Each end of a slot die is open where its channel runs out, and something soft has to close it against 10 bar of liquid in toluene or alcohol. Measure back from the lip tips, and up or down from the lower lip's slot face. The end face shows a manifold 45 to 58 back and 6.5 deep, a cavity about 1.5 deep near 26 back, and a slot of up to 0.75 mm running to the tips. Two steel bodies meet there, ground flush, and the lower lip moves by about 0.75 mm from 39 back to the tip. A stiff steel plate, cut to the same outline, presses from outside with about 10 kN. It is drawn off before the die opens, and the seal must come away with it. Nothing may bulge past the lips. Sixty a year, plus spares.

Rubber that is squeezed harder than the liquid pushes will seal across the joint between the two bodies. FKM stands toluene and alcohols; at 75 Shore A it is firm enough not to creep into the slot.

The sheet is 3 mm thick and pressed to 2.4 mm, a 20% squeeze. The outline covers about 1,600 mm², so 10 kN gives roughly 6 MPa against 1 MPa of liquid. It reaches 11 mm above and below the slot face, 4.5 mm beyond the manifold floor, and runs back to 84 mm.

Towards the tips it narrows to 5.5 mm and stops 1 mm short of them, because squeezed rubber swells sideways and should end flush. It has no holes, so there is no leak path through it. Adhesive-backed sheet sticks it to the plate, so both draw back together. A plotter's knife cuts it without tooling, spares included; a laser would burn the FKM and give off toxic hydrogen fluoride.

CAD program (OpenSCAD, mm):

```openscad
// End gasket. x runs from the die's rear face to the lip tips at LIP_X, y up from the die's underside;
// the lower lip's slot face lies at y = 65.

$fn = 96;

INSERT_X = 140;
INSERT_L = 26;
LIP_X = INSERT_X + INSERT_L;
GASKET_T = 3;
SEAL_X = LIP_X - 1;  // the squeezed gasket swells flush with the lips
// Corners as [x, y, radius], counterclockwise
SEAL = [[82, 54, 3], [141, 54, 10], [SEAL_X, 62.5, 1], [SEAL_X, 68, 1], [141, 76, 10], [82, 76, 6]];

function unit(v) = v / norm(v);

// Points of the arc that rounds a corner.
function corner(before, at, after) =
    let (
        point = [at.x, at.y],
        radius = at.z,
        a = unit([before.x, before.y] - point),
        b = unit([after.x, after.y] - point),
        half = acos(a * b) / 2,
        centre = point + unit(a + b) * radius / sin(half),
        start = atan2(a.x, -a.y),
        turn = 180 - 2 * half,
        steps = ceil($fn * turn / 360)
    )
    [for (i = [0 : steps])
        let (angle = start + turn * i / steps)
        centre + radius * [cos(angle), sin(angle)]];

module outline(corners) {
    n = len(corners);
    polygon([
        for (k = [0 : n - 1])
            each corner(corners[(k + n - 1) % n], corners[k], corners[(k + 1) % n])
    ]);
}

module gasket() {
    linear_extrude(height = GASKET_T, center = true)
        outline(SEAL);
}

gasket();
```
